The lid of a cart's electrics box doubles as a shelf for up to 3 kg, and this part is the ledge that holds it along one side. It lies against the plywood side panel, between front and back walls 232 mm apart, with its top at the lid's underside. Measured from mid-length and from the panel's face, M4 lid screws come down 90 mm either way and 10 mm in, reaching 7.7 mm below the top; technicians will open them many times. A 4 mm wide gasket under the lid presses on the ledge, centred 20.5 mm from the panel. The panel has holes for 2.5 mm wood screws 70 mm either side of mid-length, 9 mm below the top. Spilt water may reach it. The yearly number is 20.

A straight ledge with a few holes is best sawn from planed strip. Beech is hard enough to hold threaded inserts, glues well to plywood and is painted against spills.

The gasket's inner edge lies 22.5 mm from the panel, so a 24 mm wide strip supports all of it. Its length is 231.4 mm, which leaves 0.3 mm for glue at each end.

Machine screws opened repeatedly would wear out bare wood, so each lid screw gets a 6.5 mm hole, 13 mm deep, for a brass screw-in M4 insert 10 mm long. The insert stays in place when the lid comes off. At 18 mm high the strip keeps 5 mm of wood under the hole.

Two 1.8 mm pilot holes, 15 mm deep, enter from the panel side at mid-height. Their screws hold the strip while the glue sets and back it up afterwards. They stand 20 mm along from the insert holes, so the two do not meet.

The part in CadQuery (millimetres):

```python
"""Lid cleat. Along x, with its +y face on the side panel and its top toward +z.

The origin is the middle of the strip, 12 mm from the panel and 9 mm below the top.
"""

import cadquery as cq

ply = 9
body_d = 250
pilot_d = 1.8
pilot_deep = 15
cleat_screws = (-70, 70)
cleat_w = 24
cleat_h = 18
glue_gap = 0.3
cleat_l = body_d - 2 * (ply + glue_gap)
lid_screw_in, lid_screw_ys = 10, (-90, 90)
insert_hole = 6.5
insert_hole_deep = 13

insert_holes = (
    cq.Workplane("XY", origin=(0, cleat_w / 2 - lid_screw_in, cleat_h / 2))
    .pushPoints([(x, 0) for x in lid_screw_ys])
    .circle(insert_hole / 2)
    .extrude(-insert_hole_deep)
)
pilot_holes = (
    cq.Workplane("XZ", origin=(0, cleat_w / 2, 0))
    .pushPoints([(x, 0) for x in cleat_screws])
    .circle(pilot_d / 2)
    .extrude(pilot_deep)
)

result = cq.Workplane("XY").box(cleat_l, cleat_w, cleat_h).cut(insert_holes).cut(pilot_holes)
```
